Behind a mower's stereo camera the pod needs a rear shell that closes it against rain and hose, 30,000 a year. Measured back from the pod's face, with heights from the lenses' level, the front shell ends at 48 mm, 94 mm wide at the head and 78 below, from 46 mm down to 17 mm up; the mower's cover supports the flat floor, 46 mm down, with M4 screws rising at 64 mm back, 16 mm either side of the middle, and a cable at 81 mm. A foam gasket between cover and floor, 2 mm thick and squeezed to 1.3 mm, seals round these holes. Inside, an aluminium bracket 56 mm wide carries the camera on a 6 mm thick foot that lies on the floor and ends at 72 mm, and it must be kept pressed forward so that the lenses stay on their sealing rings.

The pod never has to be opened in the garden, so I glue the shells into one sealed unit. At the front edge the 2.4 mm wall is cut back inside for 2.8 mm, which leaves an outer lip of 1.1 mm that covers the front shell's tongue and gives the glue a long path.

Closing the shell also does the clamping. Two ribs inside, 20 mm either side of the middle, are notched to take the end of the bracket's foot: one face pushes it forward at 72 mm, and a sloping hook reaches 5 mm over its top. No separate fastener is needed to load the lens rings.

The shell falls away to the rear from the head's height to the floor. Two screw holes of 4.7 mm and a 9 mm cable port pass the floor, and the screws clamp it against the metal foot. ASA stands the sun. The holes are set square to the mould's draw, 5 degrees off the floor, for the sake of their core pins.

The model, in FreeCAD:

```python
"""Camera housing: x runs across, y up, and z back from the pod's face. The lenses' level is y = -2."""

import math
import FreeCAD as App
import Part
from FreeCAD import Vector

POD_WALL = 2.4
M4_CLEAR = 4.5
POD_FLOOR = -48.2
POD_SEAM = 48
POD_LAP = 2.8
POD_LIP = 1.1
POD_DRAW = 5
POD_HEAD = [(0, 48, -25, 21), (POD_SEAM + 5, 46.9, -28.7, 13.9), (62, 33, -27, -1)]  # z, half width, bottom, top
POD_NECK = [(0, 41, POD_FLOOR, 5), (POD_SEAM + 5, 39, POD_FLOOR, -0.5), (64, 35, POD_FLOOR, -2), (94, 31, POD_FLOOR, -44)]
POD_CHANNEL = (23, 2.6)
POD_SCREWS = [(x, z) for x in (-16, 16) for z in (25, 64)]
POD_PORT = 81
BRACKET_W = 56
BRACKET_FOOT = 6
BRACKET_END = 72


def outline(x0, x1, y0, y1, z, r=0, inset=0.0):
    """A closed rectangular wire at z with corner radius r, its sides moved in by inset."""
    x0, x1, y0, y1 = x0 + inset, x1 - inset, y0 + inset, y1 - inset
    if not r:
        return Part.makePolygon([Vector(x0, y0, z), Vector(x1, y0, z), Vector(x1, y1, z), Vector(x0, y1, z)], True)
    r = min(max(r - inset, 0.4), 0.48 * (x1 - x0), 0.48 * (y1 - y0))
    m = r * (1 - math.sqrt(0.5))
    corners = [
        [(x0, y0 + r), (x0 + m, y0 + m), (x0 + r, y0)],
        [(x1 - r, y0), (x1 - m, y0 + m), (x1, y0 + r)],
        [(x1, y1 - r), (x1 - m, y1 - m), (x1 - r, y1)],
        [(x0 + r, y1), (x0 + m, y1 - m), (x0, y1 - r)],
    ]
    arcs = [[Vector(x, y, z) for x, y in corner] for corner in corners]
    edges = []
    for k, arc in enumerate(arcs):
        edges.append(Part.Arc(*arc).toShape())
        edges.append(Part.LineSegment(arc[2], arcs[(k + 1) % 4][0]).toShape())
    return Part.Wire(edges)


def stack(wires):
    """A ruled loft through the wires."""
    return Part.makeLoft(wires, True, True)


def lean(height, draft):
    return abs(height) * math.tan(math.radians(draft))


def rib(x, y0, y1, tip_z, root_z, thick=1.6):
    """A rib at x from y0 to y1, thick at its tip, with half a degree of draft."""
    sides = (x - thick / 2, x + thick / 2, y0, y1)
    return stack([outline(*sides, tip_z), outline(*sides, root_z, inset=-lean(root_z - tip_z, 0.55))])


def along(corners, x0, x1):
    """A side profile (y, z) drawn through from x0 to x1."""
    profile = Part.makePolygon([Vector(x0, y, z) for y, z in corners], True)
    return Part.Face(profile).extrude(Vector(x1 - x0, 0, 0))


def pod_form(inset=0.0):
    def lofted(rows, r):
        wires = []
        for k, (z, w, low, high) in enumerate(rows):
            last = k == len(rows) - 1
            level = z - inset * (0.4 if k else 1) - inset * 0.8 * last
            wires.append(outline(-w, w, low, high + inset * last, level, r, inset))
        return stack(wires)

    z0, y0 = POD_NECK[-2][0], POD_NECK[-2][3]
    z1, y1 = POD_NECK[-1][0], POD_NECK[-1][3]
    w, depth = POD_CHANNEL

    def floor(z):
        return y0 + (y1 - y0) * (z - z0) / (z1 - z0) - depth - 1.7 * inset

    channel = stack([outline(-w - inset - out, w + inset + out, floor(z), 30, z) for z, out in ((z0 - 8, 0), (z1 + 1, 1.5))])
    return lofted(POD_HEAD, 6).fuse(lofted(POD_NECK, 3).cut(channel))


def pod_holes():
    """The whole pod's four screw holes and the cable's port, square to the mould's draw; the two at 25 mm are the front shell's."""
    way = App.Rotation(Vector(1, 0, 0), POD_DRAW).multVec(Vector(0, 1, 0))
    holes = []
    for x, z, d in [(*at, M4_CLEAR + 0.2) for at in POD_SCREWS] + [(0, POD_PORT, 9)]:
        at = Vector(x, POD_FLOOR + POD_WALL / 2, z)
        holes.append(Part.makeCylinder(d / 2, 25 + 1.7, at - way * 25, way))
    return holes


def pod_slice(z0, z1, low=-60):
    return Part.makeBox(120, 30 - low, z1 - z0, Vector(-60, low, z0))


foot = POD_FLOOR + POD_WALL + BRACKET_FOOT

# two notched ribs take the end of the bracket's foot, and hold the lenses against their rings
notched = along([(foot + 1, BRACKET_END - 5), (10, BRACKET_END - 5), (10, 100), (-60, 100), (-60, BRACKET_END), (foot + 0.1, BRACKET_END)], -40, 40)
ribs = [rib(s * (BRACKET_W / 2 - 8), -55, 5, BRACKET_END - 5, 96, 1.2).common(notched) for s in (-1, 1)]
room = pod_form(POD_WALL).cut(ribs)

housing = pod_form().cut([room] + pod_holes())
housing = housing.common(pod_slice(POD_SEAM, 100))
housing = housing.cut(pod_slice(POD_SEAM - 1, POD_SEAM + POD_LAP).common(pod_form(POD_LIP)))  # the rebate for the front shell's tongue

result = housing.removeSplitter()
Part.show(result)
```
